The owner lifts a pool robot out of the water by this part, at the front of the body. Robot, debris and trapped water come to 15 kg; design for twice that, 300 N.

Positions are in mm from the floor midway between the axles: x right, y forward, z up. The loaded robot's centre of gravity lies near y -20, z 100.

It attaches at two seats in the body, at x ±105, y 174, z 170. Each seat is 2.6 thick with a 4.5 hole, reached from below. The body's wall is set back 2.4 to receive it, above a seam at z 162 and from y 82 to 94 on each flank round the front. Its top edge follows a step at z 228 where y is 100, and z 205 where y is 175. The finger well's back wall lies at y 143. Stay behind y 215. On each flank a sunk side panel, from z 179 up, reaches forward to y 114. An antenna post 24 across stands on the right at x 124, y 192, z 122; from there it leans back 12° and tapers to a tip at z 179.

Full sun, chlorine, wet hands. We build 30,000 a year.

Full sun and a visible place at the front point to ASA, injection moulded. The part is a shell about 2.5 mm thick that wraps the front corners and swells by up to 10 mm into a grip in the middle.

The grip is a box open underneath, with a 2.6 mm roof and a back wall that thins from 2.6 mm to 2.1 mm at its lower edge, so it draws straight off the core. It is about 29 mm deep and leaves 30 mm for fingers at its middle. With 300 N there and 210 mm between the screws, the moment is 15.8 N m. On a section modulus of about 1,250 mm³ that is 13 MPa, low for ASA.

Wet fingers carry 15 kg on the lower edges of the grip's back wall and face, which are only 2.1 and 2.5 mm wide and would cut into them if left sharp. So both corners of each edge are rounded by 0.9 mm, along the whole face and along the back wall to within 5 mm of the grip's ends. Two such rounds take 1.8 of the back wall's 2.1 mm, so larger ones would not fit.

Two bosses take thread-forming screws from below. A level lift pulls along the screws, 150 N each, but 14 mm ahead of them, which tips the bosses back with 4.2 N m. Over the 3.8 mm from screw to boss edge that brings each screw to about 700 N. Once the robot hangs nose up, its weight lies about 200 mm behind the grip and 90 mm below, so some 275 N pulls forward across the screws and 125 N along them. Bending along the grip stays under 13 MPa: 14.4 N m on about 2,000 mm³ that way, and 6.6 N m on 1,250 mm³. But 275 N at 20 mm above the seats tips the bosses with 5.5 N m. Over the same 3.8 mm that is 725 N on each screw, or about 790 N with its share of the pull along. A 4 mm screw with 10 mm of full thread in ASA, at 25 MPa in shear, holds about 3,100 N, so the bosses hold. Webs tie each boss to the face and to the grip's end. The flanks end in forks, and the right corner is hollowed for the antenna post.

As drawn, the grip's back wall is too weak for the hanging robot. The fingers then pull it forward, and in its middle only the roof holds it, 28 mm above its free lower edge. 275 N over a hand 85 mm wide, 14 mm below the roof, bends the wall's root with 3.9 N m on 96 mm³. That is 40 MPa, and ASA yields at about 45; a pull nearer the lower edge goes beyond it. Before the mould is made, seven ribs 1.6 mm thick and 23 mm apart must tie the back wall to roof and face. They end 3 mm above the wall's lower edge, clear of the fingers, and draw with the core. Three ribs under the hand take at most 2.5 N m each; at 18 mm long under the roof, 86 mm³, that is 29 MPa even without the walls they join.

The model, in build123d:

```python
"""Handle."""

import functools
import math
from build123d import *

DRAFT, LEAST_DRAFT = 1.0, 0.55
WALL = 2.6
COVE, RIB_COVE = 1.3, 0.7  # inside corners between walls, and at the roots of ribs and bosses
FINGER_ROUND = 0.9  # both corners of the lower edges that lie on the fingers
GAP = 0.3  # between mouldings that pass or run
PILOT = 3.2
BOSS = 8.4
FAR = 240  # beyond the robot
TOP_Z = 272
TOP_RING = [(0, -150), (59, -146), (100, -136), (123, -111), (132, -67), (133, 0), (129, 66), (119, 116), (100, 146), (50, 161), (0, 166)]
CREASE_RING = [(0, -203.8, 160), (76, -197.4, 161), (127.7, -184, 164), (160, -154.5, 167), (174, -91, 168), (179.3, 0, 166), (178.6, 75, 161), (169, 132, 159), (142, 172, 159), (72, 197, 159), (0, 203, 159)]
RECESS = 2.4
STEP_LINE = [(-FAR, 252), (-90, 252, 400), (100, 228, 150), (175, 205, 80), (FAR, 197)]
SEAM_Z, SEAM_LOW_Y, SEAM_HIGH_Y = 162, 82, 94
HANDLE_NOTCH = [(60, 179), (114, 179, 14), (112, 213, 14), (60, 220)]
HANDLE_BULGE = [0, 0, 0, 0, 0, 0, 0, 0.05, 0.35, 1, 1]  # the grip's share at each point of a ring
HANDLE_ROWS = [(159, 4.5), (167, 5.6), (176, 7.4), (191, 10), (203, 7), (222, 0), (240, 0)]  # height, and how far the grip stands out
GRIP_HALF, GRIP_BACK_Y, GRIP_LOW_Z = 92, 178, 174
HANDLE_SCREW, HANDLE_SEAT_Z = (105, 174), 170
POST, POST_D, POST_SEAM_Z, POST_LOW_Z = (124, 192), 24, 122, 100
POST_L = 58


def point(axis, u, v, w):
    return Vector(*{"x": (w, u, v), "y": (u, w, v), "z": (u, v, w)}[axis])


def lean(depth, draft=DRAFT):
    """How far a drafted face moves over that depth."""
    return abs(depth) * math.tan(math.radians(draft))


def rect(u0, u1, v0, v1, r=0):
    return [(u0, v0, r), (u1, v0, r), (u1, v1, r), (u0, v1, r)]


def flipped(corners, side=-1):
    return [(side * c[0], *c[1:]) for c in corners]


def symmetric(half):
    return [*half, *flipped([c for c in half if c[0]])[::-1]]


def legs(corners):
    """Each corner with its radius and the ways to its two neighbours."""
    spots = [Vector(*c[:2]) for c in corners]
    return [(p, c[2] if len(c) > 2 else 0, (spots[k - 1] - p).normalized(), (spots[(k + 1) % len(spots)] - p).normalized()) for k, (p, c) in enumerate(zip(spots, corners))]


def inset(corners, by):
    """The outline moved inward, with its radii."""
    sense = math.copysign(1, sum(a[0] * b[1] - b[0] * a[1] for a, b in zip(corners, [*corners[1:], corners[0]])))
    moved = []
    for p, r, back, on in legs(corners):
        n0, n1 = Vector(back.Y, -back.X) * sense, Vector(-on.Y, on.X) * sense
        q = p + (n0 + n1) * (by / (1 + n0.dot(n1)))
        moved.append((q.X, q.Y, r and max(r - by * math.copysign(1, on.cross(back).Z * sense), 0.2)))
    return moved


def outline(corners, w=0, axis="z"):
    runs = []
    for p, r, back, on in legs(corners):
        half = math.radians(back.get_angle(on)) / 2
        run = [p + back * (r / math.tan(half)), p + (back + on).normalized() * (r / math.sin(half) - r), p + on * (r / math.tan(half))] if r else [p]
        runs.append([point(axis, q.X, q.Y, w) for q in run])
    edges = []
    for run, after in zip(runs, [*runs[1:], runs[0]]):
        if len(run) == 3:
            edges.append(Edge.make_three_point_arc(*run))
        edges.append(Edge.make_line(run[-1], after[0]))
    return Wire(edges)


def prism(corners, w0, w1, draft=DRAFT, axis="z"):
    """The outline extruded from w0 to w1, narrowing by the draft."""
    if not draft:
        return Solid.extrude(Face(outline(corners, w0, axis)), point(axis, 0, 0, w1 - w0))
    return Solid.make_loft([outline(corners, w0, axis), outline(inset(corners, lean(w1 - w0, draft)), w1, axis)], ruled=True)


def through(corners, axis, w0=-FAR, w1=FAR):
    return prism(corners, w0, w1, 0, axis)


def spun(section, centre=(0, 0), axis="z"):
    """The outline (radius, w) revolved about the axis through centre."""
    flat = Plane(point(axis, *centre, 0), x_dir=point(axis, 1, 0, 0), z_dir=point(axis, 1, 0, 0).cross(point(axis, 0, 0, 1)))
    return Solid.revolve(flat * Face(outline(section)), 360, Axis(flat.origin, point(axis, 0, 0, 1)))


def rod(d, centre, w0, w1, draft=DRAFT, axis="z"):
    """A boss or core pin, d across at w0."""
    return spun([(0, w0), (d / 2, w0), (d / 2 - lean(w1 - w0, draft), w1), (0, w1)], centre, axis)


def pilot(centre, w0, w1, d=PILOT, axis="z"):
    """The hole for a thread-forming screw, with its lead-in at w0."""
    way = math.copysign(1, w1 - w0)
    return spun([(0, w0), (d / 2 + 0.55, w0), (d / 2 + 0.08, w0 + way * 0.6), (d / 2 + 0.08 - lean(w1 - w0, LEAST_DRAFT), w1), (0, w1)], centre, axis)


def both(shape):
    """The shape and its mirror image on the left."""
    return [shape, shape.mirror(Plane.YZ)]


def cut(*tools):
    add(list(tools), mode=Mode.SUBTRACT)


def common(shape, *others):
    for other in others:
        shape = Part(shape.intersect(other).solids())
    return shape


def without(shape, *tools):
    return Part(shape.cut(*tools).solids())


def joined(shape, *others):
    return Part(shape.fuse(*others).solids())


def inside_corners(shape, where=lambda p: True, over=0.001):
    """Its sharp hollow edges whose middle lies there, and that are over that length."""
    sides = {}
    for face in shape.faces():
        for edge in face.edges():
            sides.setdefault(edge, []).append((face, edge))
    corners = []
    for (face, edge), (other, _) in (pair for pair in sides.values() if len(pair) == 2):
        if edge.length > over and where(middle := edge @ 0.5):
            normal, turned_to = face.normal_at(middle), other.normal_at(middle)
            if normal.get_angle(turned_to) > 30 and normal.cross(turned_to).dot(edge % 0.5) < 0:
                corners.append(edge)
    return corners


def long_edges(shape, z):
    """Its edges at that height, without the short ones across a wall's end."""
    return [edge for edge in shape.edges() if edge.length > 5 and abs((edge @ 0.5).Z - z) < 0.01]


def below(line, down=0):
    """All that lies under a line of the side view."""
    return through([*[(c[0], c[1] - down, *c[2:]) for c in line], (FAR, 0), (-FAR, 0)], "x")


def drawn_in(half, by):
    """A ring's points moved inward, level; by is one size, or one for each point."""
    wide = [flipped(half)[1], *half, flipped(half)[-2]]
    moved = []
    for k, (a, p, b) in enumerate(zip(wide, half, wide[2:])):
        way = ((Vector(*p[:2]) - Vector(*a[:2])).normalized() + (Vector(*b[:2]) - Vector(*p[:2])).normalized()).normalized()
        d = by[k] if isinstance(by, list) else by
        moved.append((p[0] - way.Y * d, p[1] + way.X * d, p[2]))
    return moved


def ring(half):
    """The closed curve through a right half and its mirror image."""
    run = [0]
    for a, b in zip(TOP_RING, TOP_RING[1:]):
        run.append(run[-1] + math.dist(a, b))
    ends = [Vector((half[1][0] - half[0][0]) / run[1], 0, 0), Vector((half[-1][0] - half[-2][0]) / (run[-1] - run[-2]), 0, 0)]
    right = Edge.make_spline([Vector(p) for p in half], ends, parameters=run, scale=False)
    left = Edge.make_spline([Vector(p) for p in flipped(half)[::-1]], ends[::-1], parameters=[run[-1] - s for s in run[::-1]], scale=False)
    return Wire([right, left])


def level(half, z):
    return [(x, y, z) for x, y, *_ in half]


def flank(heights):
    """The ring where the body's upper wall has these heights."""
    return [tuple(c + (t - c) * (z - crease[2]) / (TOP_Z - crease[2]) for c, t in zip(crease, top)) for crease, top, z in zip(CREASE_RING, level(TOP_RING, TOP_Z), heights)]


def handle_zone(more=0):
    return through([(SEAM_LOW_Y + 1 - more, SEAM_Z - more), (FAR + 1, SEAM_Z - more), (FAR + 1, 262), (SEAM_HIGH_Y - 1 - more, 262), (SEAM_HIGH_Y + 1 - more, 196), (SEAM_LOW_Y - more, 196)], "x", -FAR - 1, FAR + 1)


def post_notch():
    """Where the antenna post lies sunk in body and handle."""
    r, top = POST_D / 2 + 1, POST_SEAM_Z + POST_L + 2
    return spun([(0, POST_LOW_Z - 5), (r + 1.8, POST_LOW_Z - 5), (r - 0.8, top - 24, 60), (r - 3.6, top, 7), (0, top)], (POST[0], POST[1] - 8.5))


@functools.cache
def handle_form(depth):
    """The skin, swelling into the grip at the front."""
    rows = [drawn_in(flank([z] * len(TOP_RING)), [depth - out * share for share in HANDLE_BULGE]) for z, out in HANDLE_ROWS]
    return Solid.make_loft([ring(half) for half in rows])


def grip_frame():
    """The grip's roof, back wall and ends."""
    plan = symmetric([(0, GRIP_BACK_Y + 2, 450), (GRIP_HALF, GRIP_BACK_Y - 14), (GRIP_HALF, 230)])
    return without(prism(plan, 230, GRIP_LOW_Z, LEAST_DRAFT), common(prism(inset(plan, WALL), GRIP_LOW_Z - 1, 230, LEAST_DRAFT), below(STEP_LINE, WALL)))


with BuildPart() as handle:
    add(common(handle_form(-0.4), without(common(handle_zone(-GAP), below(STEP_LINE)), through(HANDLE_NOTCH, "x"))))
    cut(without(handle_form(RECESS - 0.25), grip_frame()))
    fillet(inside_corners(handle.part), COVE)
    # the bosses that carry the robot, each tied to the face and to the grip's end
    x, y = HANDLE_SCREW
    end = GRIP_HALF - 0.6
    flared = [(end - 1, y - 2.4), (end, y - 2.4), (end, y - 0.8, COVE), (x, y - 0.8), (x, y + 0.8), (end, y + 0.8, COVE), (end, y + 2.4), (end - 1, y + 2.4)]
    webs = [prism(rect(x - 0.8, x + 0.8, y, 205), HANDLE_SEAT_Z + 0.4, 215, -LEAST_DRAFT), prism(flared, GRIP_LOW_Z + 1, 215, -LEAST_DRAFT)]
    add([common(boss, handle_form(1), below(STEP_LINE)) for boss in both(joined(rod(BOSS - 0.8, HANDLE_SCREW, HANDLE_SEAT_Z, 215, -LEAST_DRAFT), *webs))])
    fillet(inside_corners(handle.part, lambda p: abs(p.X) > x - BOSS / 2, over=20), RIB_COVE)
    # rounds for the fingers: along the face, and along the back wall, whose lip is rounded apart so that they end short of the coves in its corners
    fillet(long_edges(handle.part, SEAM_Z + GAP), FINGER_ROUND)
    lip_zone = through(rect(5 - GRIP_HALF, GRIP_HALF - 5, GRIP_BACK_Y - 18, GRIP_BACK_Y + 2), "z", GRIP_LOW_Z - 1, GRIP_LOW_Z + 3)
    lip = common(handle.part, lip_zone)
    cut(lip_zone)
    add(lip.fillet(FINGER_ROUND, long_edges(lip, GRIP_LOW_Z)).solids())
    cut(*both(pilot(HANDLE_SCREW, HANDLE_SEAT_Z, HANDLE_SEAT_Z + 32)), post_notch())

result = handle.part
```
